- End plate of a three-roller pump rotor; one at each end carries the roller pins and drives them.
- Datum: shaft axis and the face toward the rollers.
- Shaft: seat 12.05 across, with a 15 mm shoulder against that face.
- Three hardened pins, 4 across, 120° apart at radius 16.1; they end 3 beyond the datum face.
- Rollers reach radius 23.1. The soft tube, 9.6 across, must stay between the plates.
- Surrounding track: radius 26.8.
- A hand tool with a 3.4 mm slot fits over the rim to turn the rotor.
- Torque 0.64 N m, about 2 at stall, shared by two plates. Occasional splashes of water.
- Yearly need: 4,000.

The plate is flat, so it is laser-cut from 3 mm DC01 and zinc-plated against splashes. Three millimetres bring its outer face flush with the pins and fit the tool's slot with 0.4 to spare.

At 47 mm across it stands 0.4 mm outside the rollers and leaves 3.3 mm to the track, too little for the tube to slip past.

A laser edge is too rough for press fits. The shaft and pin holes are therefore cut small and reamed together in one jig, to 12 and 3.98 mm, with 0.3 mm chamfers on the side where shaft and pins enter. The shaft's 0.05 mm interference drives the plate without a key: even at 50 MPa and a friction of 0.1, the bore holds about 3 N m. Three more 4 mm holes lie between the pins.

CAD program (build123d, mm):

```python
"""Rotor plate. z = 0 faces the rollers; shaft and pins enter from there."""

from build123d import *

TRACK_D = 54
SQUEEZE_GAP = 3.9
ROLLER_D = 14
PIN_D = 4
EDGE = 0.3
PIN_R = TRACK_D / 2 - SQUEEZE_GAP - ROLLER_D / 2
PLATE_D = 47
PLATE_T = 3
SHAFT_D = 12
LIGHT_PRESS = 0.02
UP = (Align.CENTER, Align.CENTER, Align.MIN)
CUT = Mode.SUBTRACT


def rod(d, z0, z1, at=((0, 0),), mode=Mode.ADD):
    """Cylinders along z in the open part."""
    with Locations(*[(x, y, min(z0, z1)) for x, y in at]):
        Cylinder(d / 2, abs(z1 - z0), align=UP, mode=mode)


with BuildPart() as plate:
    with BuildSketch():
        Circle(PLATE_D / 2)
        Circle(SHAFT_D / 2, mode=CUT)
        with PolarLocations(PIN_R, 3):
            Circle((PIN_D - LIGHT_PRESS) / 2, mode=CUT)
    extrude(amount=PLATE_T)
    chamfer(plate.faces().sort_by(Axis.Z)[0].inner_wires().edges(), EDGE)
    rod(PIN_D, 0, PLATE_T, [tuple(place.position)[:2] for place in PolarLocations(PIN_R, 3, 60)], CUT)

result = plate.part
```
